A fingertip has to work a tiny slide switch inside a quadcopter's tail, and this cap passes the movement on, 200,000 times over in a year's production. From the switch's footprint centre on the board, y outward, the switch's face is at 1.6 mm and its knob, 1.3 mm wide and 0.8 mm high, is centred 0.7 mm above the board, ends at y = 3.1 and travels 1.5 mm sideways. The tail wall's inner face leans from y = 2.9 to 3.6, with a slot 4.7 mm wide and open from 0.1 to 1.95 mm above the board, and the canopy's rim over it ends at y = 4.6.

The slot and the knob leave a part 1.7 mm high, so it is kept to one flat shape. It is injection moulded in ABS and parted at half its height.

A fork 1.4 mm wide takes the 1.3 mm knob. The stem is 3.2 mm wide, so the 4.7 mm slot allows just the switch's 1.5 mm travel, and the slot's ends help the switch to take a hard push.

Behind the wall runs a flange, 6.6 mm wide and 1 mm thick. It keeps the cap from falling out, and still overlaps the slot's edge by 0.2 mm at either end of travel. The outer end stands 1.4 mm beyond the canopy's rim, where a fingertip can reach it, and has two small grooves for grip.

The part in FreeCAD (millimetres):

```python
"""Slider. The power switch's cap, in the switch's frame. Its fork takes the knob, and its flange runs behind the tail's wall."""

import FreeCAD as App
import Part
from FreeCAD import Vector

WALL = 1.0
PLAY = 0.1
TAIL_Y = 27.4
SWITCH_Y = 22.8
SWITCH_FRONT = 1.6
KNOB = (1.3, 1.5, 0.8)
SLIDER_W, SLIDER_H, SLIDER_FLANGE, SLIDER_PROUD = 3.2, 1.7, 6.6, 1.4  # it stands so far beyond the canopy's rim

back, tip = SWITCH_FRONT + PLAY, TAIL_Y + SLIDER_PROUD - SWITCH_Y
bottom = 2 * PLAY
top = bottom + SLIDER_H

body = Part.makeBox(SLIDER_W, tip - back, SLIDER_H, Vector(-SLIDER_W / 2, back, bottom))
flange = Part.makeBox(SLIDER_FLANGE, WALL, SLIDER_H, Vector(-SLIDER_FLANGE / 2, back, bottom))
part = body.fuse(flange).removeSplitter()

corners = [
    e for e in part.Edges
    if e.CenterOfMass.y > tip - 0.01 and abs(e.CenterOfMass.x) > SLIDER_W / 2 - 0.01
]
part = part.makeFillet(0.4, corners)

# The knob's slot, with a chamfered mouth at the bottom
x = (KNOB[0] + PLAY) / 2
chamfer = 0.3
profile = [
    (-x - chamfer, bottom),
    (x + chamfer, bottom),
    (x, bottom + chamfer),
    (x, top),
    (-x, top),
    (-x, bottom + chamfer),
]
points = [Vector(px, SWITCH_FRONT, pz) for px, pz in profile]
slot = Part.Face(Part.makePolygon(points + points[:1])).extrude(Vector(0, KNOB[1] + PLAY, 0))

# Grip grooves in the tip
grooves = [
    Part.makeCylinder(0.25, SLIDER_H, Vector(side * SLIDER_W / 6, tip, bottom))
    for side in (-1, 1)
]

result = part.cut([slot] + grooves).removeSplitter()
Part.show(result)
```
